- Holds the LED board of a mower's right headlamp and throws its light forward.
- Datum: lamp shelf z 0; x along the line of two fixing screws with the origin midway, negative toward the mower's side; y inward, away from the lens. Millimetres.
- Screws: 2.9 mm, from below, at x ±33.5. The lens's bosses must stand at z 1.6 there.
- LED board: 50 × 9 × 1.6, centred at y 6, underside at z 11. Four LEDs on top shine toward -y. It is potted in place with clear resin, 3 mm deep, poured from above.
- At least 25 mm free above the shelf behind the board. The board's lead, 2.8 mm thick, comes in there, over the housing.
- A pin that the lens is filled through, 2.4 mm thick at its tip, hangs down to z 0.6 at x 45.2, y 1.9. The housing must clear it.
- Outdoor damp, hose spray past the lens gaps.
- 30,000 a year.

Spray can reach this space, so the board is potted and the housing must be both mould for the resin and reflector. I make it in white polycarbonate.

The floor is 1.6 mm thick, which puts the lens's bosses at their height, and has two 3.2 mm screw holes. Beyond x 40 it is cut back to y 5, which clears the lens's pin by 1.9 mm. From it rises a hollow trough with walls of 1.6 mm. Its pocket, 50.8 × 9.8 mm, leaves 0.4 mm round the board, and its seat is at z 11. The rim ends level with the board's upper face at 12.6 mm, so it doesn't shade the LEDs. The resin stands above it as a bead, so it has to be a kind that doesn't slump.

Behind the board a wall about 2 mm thick rises to 20 mm and sends stray light forward. It sweeps back toward the mower's side to follow the lens round the corner. All walls draw upward or downward with 0.6° to 0.7° of draft, so the mould needs no slides.

CAD program (CadQuery, mm):

```python
"""Right lamp housing."""

import math
import cadquery as cq

SMALL_CLEAR = 3.2
BOARD = 1.6
LAMP_SHELF_Z = 158
LAMP_PITCH = 67
LAMP_FLOOR = [(-40, -4, 2), (0, -6.5, 99), (42, -2, 30), (72, 20), (72, 35), (45, 15, 20), (30, 13), (-58, 13), (-58, 5), (-40, 5)]
LAMP_BACK = [(72, 32.6), (72, 35), (45, 15, 20), (30, 13), (-58, 13), (-58, 11), (30, 11), (45.8, 13.2, 22)]
LAMP_BOARD = (50, 9)
LAMP_BOARD_Y = 6
LAMP_BOARD_Z = 169
LAMP_WALL = 1.6
LAMP_TOP = 178


def rect(width, length, radius, x=0, y=0):
    return [(x + u * width / 2, y + v * length / 2, radius) for u, v in ((-1, -1), (1, -1), (1, 1), (-1, 1))]


def grown(corners, by):
    """An outline moved outward."""
    points = [cq.Vector(c[0], c[1]) for c in corners]
    turn = math.copysign(1, sum(a.cross(b).z for a, b in zip(points, points[1:] + points[:1])))
    moved = []
    for k, corner in enumerate(corners):
        a = (points[k] - points[k - 1]).normalized()
        b = (points[(k + 1) % len(points)] - points[k]).normalized()
        p = points[k] + cq.Vector(a.y + b.y, -a.x - b.x) * (turn * by / (1 + a.dot(b)))
        moved.append((p.x, p.y, *(max(r + by * math.copysign(1, turn * a.cross(b).z), 0.3) for r in corner[2:])))
    return moved


def outline(corners, z):
    """A closed wire of lines and tangent arcs."""
    points, bends = [cq.Vector(c[0], c[1]) for c in corners], []
    for k, (p, corner) in enumerate(zip(points, corners)):
        if len(corner) < 3:
            bends.append([p])
            continue
        a, b = points[k - 1] - p, points[(k + 1) % len(points)] - p
        half = a.getAngle(b) / 2
        reach = min(corner[2] / math.tan(half), 0.48 * a.Length, 0.48 * b.Length)
        a, b, radius = a.normalized(), b.normalized(), reach * math.tan(half)
        bends.append([p + a * reach, p + (a + b).normalized() * (radius / math.sin(half) - radius), p + b * reach])

    start = bends[-1][-1]
    wire = cq.Workplane("XY", origin=(0, 0, z)).moveTo(start.x, start.y)
    for bend in bends:
        wire = wire.lineTo(bend[0].x, bend[0].y)
        if len(bend) > 1:
            wire = wire.threePointArc((bend[1].x, bend[1].y), (bend[2].x, bend[2].y))
    return wire.close()


def prism(corners, z0, z1, draft):
    """An outline extruded from z0 to z1, narrowing on the way by the draft angle."""
    foot = outline(corners, z0).val()
    end = outline(grown(corners, -abs(z1 - z0) * math.tan(math.radians(draft))), z1).val()
    return cq.Workplane(obj=cq.Solid.makeLoft([foot, end], True))


LAMP_SEAT, LAMP_POCKET = LAMP_BOARD_Z - LAMP_SHELF_Z, grown(rect(*LAMP_BOARD, 1, y=LAMP_BOARD_Y), 0.4)


def lamp_trough(depth):
    """The raised seat of the lamp board, or the room under it. Its rim ends under the LEDs."""
    return prism(grown(LAMP_POCKET, LAMP_WALL - depth), LAMP_SEAT + (-depth if depth else BOARD), 0, -0.7)


def make_left_lamp_housing():
    """A white reflector behind the lens. The board is potted in its trough, level with the lens; z rises from the shelf."""
    return (
        outline(LAMP_FLOOR, 0)
        .extrude(LAMP_WALL)
        .union(prism(LAMP_BACK, LAMP_WALL, LAMP_TOP - LAMP_SHELF_Z, 0.6))
        .union(lamp_trough(0))
        .cut(lamp_trough(LAMP_WALL))
        .cut(prism(LAMP_POCKET, LAMP_SEAT, LAMP_TOP - LAMP_SHELF_Z, -0.7))
        .pushPoints([(LAMP_PITCH / 2, 0), (-LAMP_PITCH / 2, 0)])
        .circle(SMALL_CLEAR / 2)
        .cutBlind(LAMP_WALL)
    )


result = make_left_lamp_housing().mirror("YZ")
```
